We need the spring that keeps a cabinet heater on its 35 mm top-hat rail. It rests on the upper lip and so holds the heater's rigid lower hooks up behind the lower lip. The heater weighs 7.4 N; aim for three times that at rest. Pressing the heater down 1.5 mm frees it, by hand, with 60 N at most.

Datum: the rail's front face at the upper lip's top edge.
- Lip: 1 mm thick, behind the datum.
- Plastic back plate: 2.4 mm thick, in front of the datum. Its window has its sill at 0 and is 2.8 mm high.
- Two upper hooks: 16 mm apart, reaching 5 mm back.
- Support: a ledge 11.5 mm up and a 6.2 mm boss 14.8 mm up, with a 2.3 mm pilot hole. Both end 13 mm forward.
- Hot aluminium, up to 155 °C, starts 18 mm forward.

It stays loaded for years, in cabinets at −45 to 70 °C with some condensation. 30,000 a year.

A plastic tongue loaded for years in warm air would creep, so this is a strip of stainless 301, stamped and bent. It is an L: a leg screwed to the boss, and an arm through the window onto the lip. The leg bends below the ledge, so both limbs share the travel.

The arm is bent 6.5° lower than it sits. The sill holds it up, which gives an estimated 22 N of preload, still to be tested. At 0.6 mm thick it leaves just over 2.1 mm of travel in the window, against the 1.5 mm needed.

If the clip alone carried hand and weight, 67 N, the leg would see 67 × 13.3 / (15 × 0.6² / 6) = 990 MPa, so the strip must be hard-rolled. The inner bend radius is 2.4 mm, four times the thickness, as hard strip asks.

A width of 15 mm leaves 0.5 mm beside each hook. The tip ends 3.5 mm back, past the lip but short of the hooks' ends. A 3.4 mm hole clears a 2.9 mm tapping screw.

The model, in FreeCAD:

```python
"""Rail clip, drawn as it sits under preload, with its arm square to the leg.

Make it with the arm 6.5 degrees lower, at 96.5 degrees to the leg.
x runs forward and z up; the brief's datum lies at x = 0, z = RAIL_TOP = 138.65.
"""

import FreeCAD as App
import Part
from FreeCAD import Vector

RAIL_Z = 121
RECESS = 35.3
RAIL_TOP = RAIL_Z + RECESS / 2
SCREW_HOLE = 3.4
CLIP_T, CLIP_R, CLIP_W, CLIP_X, CLIP_TIP, CLIP_TAIL = 0.6, 2.4, 15, 13, -3.5, 4
LEDGE_Z = RAIL_TOP + 11.5
CLIP_SCREW_Z = LEDGE_Z + 3.3


def bent_strip(corners, thick, radius, width):
    """A strip along a middle line in x and z."""
    start, corner, end = [Vector(x, -width / 2, z) for x, z in corners]
    # directions of the two legs, square to each other
    u = (start - corner).normalize()
    v = (end - corner).normalize()
    diagonal = (u + v).normalize()
    centre = corner + (u + v) * (radius + thick / 2)
    outer = radius + thick

    inner_start, outer_start = start + v * (thick / 2), start - v * (thick / 2)
    inner_end, outer_end = end + u * (thick / 2), end - u * (thick / 2)
    profile = Part.Wire([
        Part.makeLine(inner_start, centre - v * radius),
        Part.Arc(centre - v * radius, centre - diagonal * radius, centre - u * radius).toShape(),
        Part.makeLine(centre - u * radius, inner_end),
        Part.makeLine(inner_end, outer_end),
        Part.makeLine(outer_end, centre - u * outer),
        Part.Arc(centre - u * outer, centre - diagonal * outer, centre - v * outer).toShape(),
        Part.makeLine(centre - v * outer, outer_start),
        Part.makeLine(outer_start, inner_start),
    ])
    return Part.Face(profile).extrude(Vector(0, width, 0))


def clip_line():
    root, arm = CLIP_X + CLIP_T / 2, RAIL_TOP + CLIP_T / 2
    return [(root, CLIP_SCREW_Z + CLIP_TAIL), (root, arm), (CLIP_TIP, arm)]


clip = bent_strip(clip_line(), CLIP_T, CLIP_R, CLIP_W)
clip = clip.cut(Part.makeCylinder(SCREW_HOLE / 2, 2, Vector(CLIP_X - 1, 0, CLIP_SCREW_Z), Vector(1, 0, 0)))

result = clip
Part.show(result)
```
